Seven of these go into each door lock, 350,000 a year. They join the two sheet halves of the latch cases and serve as stops and guides inside.

- The sheets are 1.2 mm thick with 2.6 mm holes. Their inner faces must stay 8.6 mm apart.
- One pair, with centres 8.4 mm apart, guides a sliding fork whose legs are 12.5 mm apart inside. The fork should run with about 0.05 mm of play a side.
- Another rivet stops a swinging crank arm, 4 mm thick, at mid-length. The worst push is 127 N sideways.
- Greased, inside a door; some damp.
- The case is never opened again.

At 350,000 a year, cold heading wastes no metal, and soft C10C steel can be staked afterwards. Zinc plating covers the damp.

The fork sets the diameter: 12.5 - 8.4 - 2 x 0.05 = 4.0 mm. One shoulder, 4 mm thick and 8.6 mm long, spaces the sheets and serves every position, so there is a single case rivet to stock. A 2.5 mm tenon at each end passes through the 2.6 mm hole and is closed to a head of 3.6 x 0.7 mm. Both ends are alike, so it cannot go in the wrong way round.

As a stop it is a short beam: 127 x 8.6 / 4 = 273 Nmm, which on a 4 mm round gives 43 MPa. Each tenon carries 64 N in shear over 4.9 mm², or 13 MPa.

CAD program (FreeCAD, mm):

```python
"""Case rivet, drawn as staked in the case.

It is cold headed with plain 2.5 mm tenons, 2.65 mm long: 1.2 mm for the sheet and 1.45 mm to fill the head.
"""

import FreeCAD as App
import Part
from FreeCAD import Vector

CASE_T = 1.2
CHEEK_Y = 4.3
RIVET_D = 4
TENON_D = 2.5
RIVET_HEAD = (3.6, 0.7)

shoulder = CHEEK_Y

r, tenon, face = RIVET_D / 2, TENON_D / 2, shoulder + CASE_T
head, high = RIVET_HEAD[0] / 2, RIVET_HEAD[1]
end = [(tenon, face), (head, face), (head, face + high), (0, face + high)]
half = [(r, shoulder), (tenon, shoulder), *end]

points = [Vector(x, 0, -z) for x, z in half[::-1]] + [Vector(x, 0, z) for x, z in half]
profile = Part.Face(Part.makePolygon(points + [points[0]]))
result = profile.revolve(Vector(0, 0, 0), Vector(0, 0, 1), 360)
Part.show(result)
```
